This is the frame of a small swimming robot for water of 60 to 70 °C, 20 a year, and it must fit in the 12.1 mm between two floaters. Measured forward from the tail and up or down from the centreline, it holds two rubber springs (0.8 mm thick, 7 mm wide, bulging outward by up to 2.5 mm) by 1.9 mm beads, 12 mm long, at 45.0/±13.2 and 65.7/±9.6 mm; it seats a 12 mm high muscle at 5.2 mm (its end plate, 2.6 mm thick, 15 mm high and as wide as the frame, starts at 8.9 mm), keeps it level up to 38 mm and lets it bow out sideways; and it takes each floater's 2 mm pegs at 41.2/±12.6 mm, a 1.5 × 5 mm toe at the nose, and hooks at 28 and 34 mm that pass 7.75 mm from the centreline and have their catches 4.45 mm beyond the centre plane. A reset push of 5 N passes through it.

Everything this frame holds lies near one upright plane, and the muscle needs both sides open, so I make it a hoop 12 mm wide. It is sintered in PA12 lying on its side, so that the hoop runs within the layers. The wall is 2.3 mm under the crown and thins to about 1.1 mm at the edges of the flanks. Where the springs slide in, these edges are thinner still: about 0.5 mm beside the windows' front ends, and about 0.2 mm on the right, at the mouths of the front keyholes. That is under the 0.8 mm that sinters surely, so they may come out ragged. The wall has its 0.8 mm again within 1.3 mm of the edge, so a ragged edge can be trimmed off and the beads are still held.

Two windows, 17.5 × 8 mm, leave the springs 0.5 mm a side and let them bulge. Their beads enter keyholes drilled to 2.25 mm right through; the lips end in a shoulder that centres the strip. Rails 1.2 mm thick run 0.3 mm above and below the muscle, braced by struts. They are 8 mm wide, so their far edges are also the catches for the floaters' hooks. At the tail, a V seat takes the muscle's thrust, and a groove across the shell keeps its end plate from coming forward. The peg holes are 2.5 mm, since sintered sizes scatter by 0.25 mm.

CAD program (build123d, mm):

```python
"""Shell."""

import functools
import math
from itertools import accumulate
from build123d import *

GLUE, PLAY, LEAD_IN = 0.05, 0.15, 0.3  # bond line of a butt joint, room a side where a piece is pushed into another, entry chamfer
SCATTER = 0.25  # of a sintered size, either way
LENGTH, HALF_HEIGHT = 73.6, 16.8
EGG = [(0, 0), (0.9, 3.8), (2.8, 6.6), (6, 9), (11, 11.1), (18, 12.9), (27, 14.5), (37, 15.8), (46, 16.6), (54, HALF_HEIGHT),
       (60, 16.1), (64, 14.6), (67, 12.4), (69.5, 9.6), (71.5, 6.4), (73, 3), (LENGTH, 0)]
BAND, CROWN, FLANK_DROP, WALL = 12, 7, 1.2, 2.3
TAIL_EXTRA, TAIL_RUN = 1.1, 11  # round the tail, flanks and wall are this much deeper
FRAME_REAR, FRAME_FRONT, FRAME_SEAM, SINK = 43.5, 66.5, 0.3, 0.25  # a seam at each end of the windows' frames
WINDOW_REAR, WINDOW_FRONT, WINDOW, WINDOW_CORNER = 46.5, 64, 8, 0.6
FIELD_WIDTH, FIELD_END = 6, 68.8  # a sunken field ahead of each frame
RAIL_REAR, RAIL_FRONT, RAIL_THICK, RAIL_GAP = 4, 38.5, 1.2, 0.3
SEAT_BACK, SEAT_FRONT, STRUT_FOOT = 4.2, 13, 1.5
PEG_X = 41.2
PEG_Z = 12.6
PEG_D = 2
BOSS_D = 4.2
NECK = 0.8
HINGE_WIDTH = 6
KEYHOLE, KEY_WALL, LIP = 2.2, 0.8, 0.45
LIP_GAP = NECK + 2 * SCATTER  # as sintered it passes the thickest neck, and stops the smallest bead
BORE = KEYHOLE / 2
SOCKET = BORE + KEY_WALL  # outer radius
LIP_SPREAD = math.degrees(math.asin((LIP_GAP / 2 + LIP) / (BORE + LIP)))
SUPPORT_ROOM = 0.5  # at each side of the window and under its front bar, for the support, a rubber spring, to bulge by up to 2.5 mm
SUPPORT_WIDTH = WINDOW - 2 * SUPPORT_ROOM
SUPPORT_REAR, SUPPORT_KNEE = (WINDOW_REAR - BORE - LIP, 13.2), (58.5, 13.6)  # x and z of its middle line, from the rear bead
SUPPORT_RADIUS, SUPPORT_BEND, SUPPORT_LUG = 7.5, 50, 2  # it is moulded with its front end curved down under the frame
MUSCLE_HIGH = 12
MUSCLE_REAR = 5.2
WEDGE_SLOPE = 4.6
WEDGE_TIP = 1.6
WEDGE_WALL = 0.9
PLATE_AT, PLATE_THICK, PLATE_HIGH = WEDGE_SLOPE - WEDGE_WALL, 2.6, 15  # a plate on the tail wedge runs in a groove across the shell
KEY_DEPTH = 2.9
CAP_REAR = 65.3
SEAM = 0.6
SLACK = 2 * SCATTER  # behind toe and barbs, so that they catch whatever the scatter of floater and shell
TOE_THICK = 1.5
TOE_HIGH = 5
TOE_DEPTH = 1.2


def egg(inset=0.0):
    """The shell's side outline, set in from the crown."""
    points = [Vector(x, z) for x, z in EGG] + [Vector(x, -z) for x, z in EGG[-2:0:-1]]
    runs = [0, *accumulate((b - a).length for a, b in zip(points, points[1:] + points[:1]))]
    crown = Edge.make_spline(points, periodic=True, parameters=runs)
    extra = TAIL_EXTRA * min(inset / FLANK_DROP, 1)
    points = [p + crown.tangent_at(p).cross(Vector(0, 0, inset)) + Vector(extra * max(1 - p.X / TAIL_RUN, 0), 0) for p in points]
    return Face(Wire([Edge.make_spline(points, periodic=True, parameters=runs)]))


def slab(outline, width):
    """A side outline drawn out across the body, about the centre plane."""
    with BuildPart() as part:
        extrude(Plane.XZ * outline, amount=width / 2, both=True)
    return part.part


def zone(x0, x1, width=2 * BAND, z0=-2 * HALF_HEIGHT, z1=2 * HALF_HEIGHT):
    """A length of the body, between two cross planes."""
    return Solid.make_box(x1 - x0, width, z1 - z0, Plane((x0, -width / 2, z0)))


@functools.cache
def envelope(grow=0.0):
    """The hoop's outside, filled."""
    flanks = ((-BAND / 2 - grow, FLANK_DROP), (-CROWN / 2, 0), (CROWN / 2, 0), (BAND / 2 + grow, FLANK_DROP))
    with BuildPart() as part:
        loft([Plane.XZ.offset(y) * egg(drop - grow) for y, drop in flanks], ruled=True)
    return part.part


def wedge_outline():
    """A muscle wedge from the side, with its tip at the origin."""
    side = [(0, WEDGE_TIP / 2), (WEDGE_SLOPE, MUSCLE_HIGH / 2), (WEDGE_SLOPE + KEY_DEPTH, MUSCLE_HIGH / 2)]
    with BuildSketch() as outline:
        Polygon(*[(x, -z) for x, z in side], *side[::-1], align=None)
    return outline.sketch


def keyhole(flare):
    """The seat of a rubber bead at the origin, open toward Y between two round lips."""
    with BuildSketch() as outline:
        with BuildLine():
            CenterArc((0, 0), BORE, 90 + LIP_SPREAD, 360 - 2 * LIP_SPREAD)
            for way in (1, -1):
                out = Vector(0, 1).rotate(Axis.Z, way * LIP_SPREAD)
                ThreePointArc(out * BORE, out * (BORE + LIP) + out.rotate(Axis.Z, -way * 90) * LIP, out * (BORE + 2 * LIP))
                Line(out * (BORE + 2 * LIP), out * flare)
            CenterArc((0, 0), flare, 90 - LIP_SPREAD, 2 * LIP_SPREAD)
        make_face()
    return outline.sketch


def bead_seat(entry, floor=HINGE_WIDTH / 2, flare=SOCKET + LEAD_IN):
    """The room for a bead along Z: it comes in by a countersink at Z = entry, and the mouth between the lips ends at Z = -floor."""
    with BuildPart() as part:
        with BuildSketch(Plane.XY.offset(-floor)):
            add(keyhole(flare))
        extrude(amount=floor + entry + KEY_WALL)
        with Locations((0, 0, entry)):
            Cone(BORE - LEAD_IN / 2, BORE + 2.5 * LEAD_IN, 3 * LEAD_IN)
    return part.part


def support_line():
    """The middle line of the upper support from the side, from bead to bead."""
    with BuildLine() as line:
        flat = Line(SUPPORT_REAR, SUPPORT_KNEE)
        bend = JernArc(flat @ 1, flat % 1, SUPPORT_RADIUS, -SUPPORT_BEND)
        PolarLine(bend @ 1, SUPPORT_LUG, direction=bend % 1)
    return line.wire()


def support_room(play):
    """The room for both supports, from the side."""
    with BuildSketch() as outline:
        trace(support_line(), line_width=NECK + 2 * play)
        mirror(about=Plane.XZ)
    return outline.sketch


def side_place(x, z, lean, way=1):
    """A place in a side view, its Y leaning aft from upright; way -1 gives its like in the lower half."""
    return Location((x, way * z), 90 - way * (90 - lean))


def shell_seats():
    """The keyholes for the supports' end beads, all entered from the right."""
    line = support_line()
    return [Plane.XZ.location * side_place(end.X, end.Y, math.degrees(math.atan2(-toward.X, toward.Y)), way)
            for end, toward in ((line @ 0, line % 0), (line @ 1, -(line % 1))) for way in (1, -1)]


within, line = egg(WALL - 0.5), support_line()
rear, front = line @ 0, line @ 1
rail, anchor = MUSCLE_HIGH / 2 + RAIL_GAP, rear.Y - SOCKET
with BuildSketch() as rails:  # a rail along the muscle, and its strut
    Polygon((RAIL_REAR, rail), (RAIL_FRONT, rail), (FRAME_REAR, anchor), (FRAME_REAR, HALF_HEIGHT), (FRAME_REAR - STRUT_FOOT, HALF_HEIGHT),
            (FRAME_REAR - STRUT_FOOT, anchor), (RAIL_FRONT - RAIL_THICK / 2, rail + RAIL_THICK), (SEAT_FRONT, rail + RAIL_THICK),
            (SEAT_FRONT, HALF_HEIGHT), (RAIL_REAR, HALF_HEIGHT), align=None)
    mirror(about=Plane.XZ)
    with Locations((SEAT_BACK, 0)):  # a bridge across the tail, for the V seat of the muscle
        Rectangle(MUSCLE_REAR + WEDGE_SLOPE - SEAT_BACK, 2 * rail + RAIL_THICK, align=(Align.MIN, Align.CENTER))
    add(within, mode=Mode.INTERSECT)
with BuildSketch() as seat:  # the tail wedge slides in from the side, and a groove for its plate keeps it from coming forward
    add(Pos(MUSCLE_REAR, 0) * wedge_outline())
    with Locations((MUSCLE_REAR + PLATE_AT, 0)):
        Rectangle(PLATE_THICK, PLATE_HIGH, align=(Align.MIN, Align.CENTER))
    offset(amount=PLAY, kind=Kind.INTERSECTION)
with BuildSketch() as bosses:  # for the floaters' pegs and the supports' beads
    with Locations((PEG_X, PEG_Z)):
        Circle(BOSS_D / 2)
    Polygon((PEG_X, anchor), (rear.X, anchor), (WINDOW_REAR, rear.Y), (WINDOW_REAR, HALF_HEIGHT), (PEG_X, HALF_HEIGHT), align=None)
    with Locations(rear, front):
        Circle(SOCKET)
    mirror(about=Plane.XZ)
    add(within, mode=Mode.INTERSECT)
with BuildPart() as seams:
    add([zone(x - FRAME_SEAM / 2, x + FRAME_SEAM / 2) for x in (FRAME_REAR, FRAME_FRONT)])
    add(zone(FRAME_FRONT, FIELD_END, FIELD_WIDTH))
    add(envelope(-SINK), mode=Mode.SUBTRACT)
with BuildPart() as part:
    add(envelope())
    add(slab(egg(WALL), 2 * BAND), mode=Mode.SUBTRACT)
    add(seams.part, mode=Mode.SUBTRACT)
    with BuildSketch():
        with Locations(((WINDOW_REAR + WINDOW_FRONT) / 2, 0)):
            RectangleRounded(WINDOW_FRONT - WINDOW_REAR, WINDOW, WINDOW_CORNER)
    extrude(amount=2 * HALF_HEIGHT, both=True, mode=Mode.SUBTRACT)
    add(slab(support_room(LEAD_IN), 2 * BAND), mode=Mode.SUBTRACT)  # the supports pass under the hoop's sides, beside the windows, as they go in
    add(slab(support_room(SUPPORT_ROOM), WINDOW) & zone(WINDOW_FRONT - WINDOW_CORNER, LENGTH), mode=Mode.SUBTRACT)
    add(slab(rails.sketch, WINDOW))
    add(slab(bosses.sketch, BAND))
    add(slab(seat.sketch, 2 * BAND), mode=Mode.SUBTRACT)
    with Locations(*shell_seats()):  # each bore runs through; its lips end in a shoulder for the support's left edge
        add(bead_seat(BAND / 2, SUPPORT_WIDTH / 2, SOCKET + PLAY), mode=Mode.SUBTRACT)
        Cylinder(BORE, 2 * BAND, mode=Mode.SUBTRACT)
    with Locations(*[Plane((PEG_X, side * BAND / 2, z), z_dir=(0, side, 0)) for side in (1, -1) for z in (PEG_Z, -PEG_Z)]):
        CounterSinkHole(PEG_D / 2 + SCATTER, PEG_D / 2 + SCATTER + LEAD_IN, BAND, 90)  # for the floaters' pegs
    pocket = zone(CAP_REAR, LENGTH + 1, SEAM + 2 * (TOE_THICK + SLACK - GLUE), -TOE_HIGH / 2 - SLACK, TOE_HIGH / 2 + SLACK)
    add(pocket - slab(egg(TOE_DEPTH + SCATTER), BAND), mode=Mode.SUBTRACT)  # for the floaters' toes

result = part.part
```
